- Carries one of three planet gears in the output stage of a servo gearmotor. The gear's needle rollers run directly on it.
- Two needle cages, each 16 mm bore and 12 mm wide, sit side by side between two thrust washers of 16.3 mm bore.
- The planet runs in a gap in a tempered steel cage. Datum: the front face of that gap. The gap is 27 mm long; the wall ahead of it is 10 mm thick and must not be bored right through at full size; the wall behind is 7 mm thick.
- The planet, needles and washers are already in the gap when the pin goes in from behind. It must not stand out of the rear wall. The seats in both walls can be bored to suit.
- Peak load 4.4 kN across the pin, from the planet.
- Runs in polyglycol oil.
- 6,000 a year.

The needles make this pin a raceway, so it is 100Cr6, turned, hardened through and ground to 16 mm.

A plain pin would have to be forced through the rear seat along its whole raceway and could score it. I step it instead. The 16 mm part is 35 mm long: 8 mm sits in the front wall and 27 mm crosses the gap. A 1 mm cone then leads to a 17 mm head. The raceway passes the rear seat with nearly 1 mm to spare, and only the front end and the head are pressed, both at the end of the stroke.

The whole pin is 41.5 mm long, which leaves it 0.5 mm below the rear face. The nose has a 1 mm chamfer to find its seat.

Even if the whole load sat at mid-gap, bending would be 4,400 x 27/4 = 30 N m, or 74 MPa in 16 mm.

CAD program (CadQuery, mm):

```python
"""Output planet pin.

z = 0 is its front end, 8 mm ahead of the front face of the planet's gap; z points to the rear.
"""

import cadquery as cq

LEAD_IN = 0.5  # usual chamfer

window, back = 27, 7
pin_d, pin_in = 16, 8
pin_head_d = pin_d + 1
pin_l = pin_in + window + back - LEAD_IN

# The raceway passes freely through the rear seat, which grips only the head; a cone leads it in.
head_z = pin_in + window
pin = (
    cq.Workplane("XZ")
    .polyline([
        (0, 0),
        (pin_d / 2, 0),
        (pin_d / 2, head_z),
        (pin_head_d / 2, head_z + 1),
        (pin_head_d / 2, pin_l),
        (0, pin_l),
    ])
    .close()
    .revolve(360, (0, 0, 0), (0, 1, 0))
)
pin = pin.faces("<Z").edges().chamfer(1)
pin = pin.faces(">Z").edges().chamfer(LEAD_IN)

result = pin
```
